A 14-way plug connects a signal lead to a shrouded header on a circuit board. Dimensions in mm from the plug's mating face.
- Header pocket 28.9 × 3.5. Posts 0.5 square at 2.0 pitch, 2.3 from the closed long wall, reach 3.4 to 4 in. The opposite wall is open over 25; the end walls are slotted.
- Plug at most 8 deep.
- Terminals enter from the rear, 1.38 wide and 2.05 high, backs toward the closed wall, wire ends at 6.65. A bridge across each back lies from 1.15 to 1.75. Behind it are two windows, 1.4 long and 0.55 high, with a 0.22 spine between.
- Each terminal holds against 8 N and floats no more than 0.3.
- It must refuse reversed mating and resist shaking loose.
- UL 94 V-0; 27,000 a year.

The terminals offer a bridge and two windows, so the catch belongs in the housing. Over each cavity I free a finger 3.5 long and 0.6 thick. Two teeth under its tip, 0.34 apart, straddle the spine and drop behind the bridge with 0.25 of room. A stop ahead of the bridge takes the push.

The finger lifts 0.5, a strain of 1.5 × 0.6 × 0.5 / 3.5² = 3.7%. That calls for unfilled nylon, in a V-0 grade.

The body is 28.8 × 3.4 × 6.9. Two keys ride in the header's open wall and stop a reversed plug, and a bump at each end catches about 0.1 in the shroud's slots. Tapered holes lead the posts in.

It is injection moulded. Fourteen blades form the cavities with only 0.15 degree of draft, since the cavities guide the terminals. One slide forms the slits.

CAD program (CadQuery, mm):

```python
"""Plug housing."""

import math

import cadquery as cq

DRAFT = 0.6
CORE_DRAFT = 0.15  # of the plug's short cavities, which guide their terminals
SIDE_PLAY = 0.05  # round a signal terminal
PITCH = 2.0
WAYS = 14
PLUG_L, PLUG_H, PLUG_DEPTH, PLUG_WALL = 28.8, 3.4, 6.9, 0.7
LUG_SPAN, LUG_W, LUG_H, LUG_T = 29.8, 1.4, 4.6, 0.9
PLUG_ROOF, POST_HOLE, POST_DROP = 0.6, 0.65, 2.25  # the posts reach 3.4 to 4 in
TOOTH_H, TOOTH_LAND, TOOTH_RAMP, TOOTH_GAP = 0.55, 0.3, 0.9, 0.34  # two under each finger's tip
KEY_SPAN, KEY_W, KEY_H = 23.8, 1.0, 0.5  # polarising keys, in the header's open wall
BUMP_AT, BUMP_R, BUMP_H = (2.2, -2.1), 0.8, 0.15  # friction bumps, in the slots of the header's end walls
PLUG_CATCH, CROSS_SLOT, FINGER_L, SLIT_W = 2.0, 0.85, 3.5, 0.6
SIGNAL_W = 1.38
CAVITY_W = SIGNAL_W + 2 * SIDE_PLAY
PLUG_BOX_H = 2.05


def across(y, toward=1):
    """The plane across a housing at y. Its sketch's y is the housing's z; it faces the wires, or the mate if toward is -1."""
    return cq.Workplane(cq.Plane((0, y, 0), (-toward, 0, 0), (0, toward, 0)))


def drafted(plane, width, height, length, taper, radius=0):
    """A block on the plane's origin that narrows by taper degrees on every side, or widens if taper is negative."""
    grow = -length * math.tan(math.radians(taper))
    near = cq.Sketch().rect(width, height)
    far = cq.Sketch().rect(width + 2 * grow, height + 2 * grow)
    if radius:
        near = near.vertices().fillet(radius)
        far = far.vertices().fillet(radius + grow)
    return plane.placeSketch(near, far.moved(cq.Location((0, 0, length)))).loft()


def plug_comb():
    """The cross slot and the slits that free one finger over each cavity. Between bare terminals the partitions keep their height."""
    comb = cq.Workplane("XY")
    for depth, slot, slots, slit in (
        (PLUG_ROOF, WAYS * PITCH, 1, FINGER_L),
        (PLUG_ROOF + TOOTH_H, CAVITY_W, WAYS, TOOTH_LAND + TOOTH_RAMP),
    ):
        cross = (
            cq.Workplane("XY")
            .center(0, PLUG_CATCH - CROSS_SLOT / 2)
            .rarray(PITCH, 1, slots, 1)
            .rect(slot, CROSS_SLOT)
            .extrude(-depth - 2 * SIDE_PLAY)
        )
        slits = (
            cq.Workplane("XY")
            .center(0, PLUG_CATCH + slit / 2)
            .rarray(PITCH, 1, WAYS + 1, 1)
            .rect(SLIT_W, slit)
            .extrude(-depth - 2 * SIDE_PLAY)
        )
        comb = comb.union(cross).union(slits)
    # the outermost slits are half as wide
    return comb.intersect(cq.Workplane("XY").box(WAYS * PITCH, 2 * PLUG_DEPTH, 2 * PLUG_H))


comb, height = plug_comb(), PLUG_BOX_H + 2 * SIDE_PLAY

# the finger's teeth, and the stop before them
tooth_z = -PLUG_ROOF - TOOTH_H
tooth = (
    cq.Workplane("YZ")
    .workplane(offset=TOOTH_GAP / 2)
    .polyline([
        (PLUG_CATCH + TOOTH_LAND, tooth_z),
        (PLUG_CATCH + TOOTH_LAND + 2 * TOOTH_RAMP, tooth_z + 2 * TOOTH_H),
        (TOOTH_LAND, tooth_z + 2 * TOOTH_H),
        (TOOTH_LAND, tooth_z),
    ])
    .close()
    .extrude(CAVITY_W)
)
cavity = (
    drafted(
        across(PLUG_WALL).center(0, -PLUG_ROOF - height / 2),
        CAVITY_W, height, PLUG_DEPTH - PLUG_WALL, -CORE_DRAFT,
    )
    .cut(tooth)
    .cut(tooth.mirror("YZ"))
)

housing = drafted(
    across(PLUG_DEPTH, -1).center(0, -PLUG_H / 2), PLUG_L, PLUG_H, PLUG_DEPTH, DRAFT, radius=0.2
)
key = drafted(across(PLUG_DEPTH, -1).center(0, -PLUG_H), KEY_W, 2 * KEY_H, PLUG_DEPTH, DRAFT)
lug = drafted(across(PLUG_DEPTH, -1).center(0, -LUG_H / 2), LUG_W, LUG_H, LUG_T, DRAFT)
bump = cq.Workplane("XY").sphere(BUMP_R).rotate((0, 0, 0), (0, 0, 1), 90)
for side in (-1, 1):
    housing = (
        housing
        .union(key.translate((side * KEY_SPAN / 2, 0, 0)))
        .union(lug.translate((side * (LUG_SPAN - LUG_W) / 2, 0, 0)))
        .union(bump.translate((side * (PLUG_L / 2 + BUMP_H - BUMP_R), *BUMP_AT)))
    )

# lead-in for the posts
lead_in = drafted(
    across(PLUG_WALL, -1).center(0, -POST_DROP), POST_HOLE, POST_HOLE, PLUG_WALL, -20
)
way = cavity.union(lead_in).val()
ways = cq.Workplane("XY").rarray(PITCH, 1, WAYS, 1).eachpoint(lambda loc: way.moved(loc))

result = housing.cut(ways).cut(comb)
```
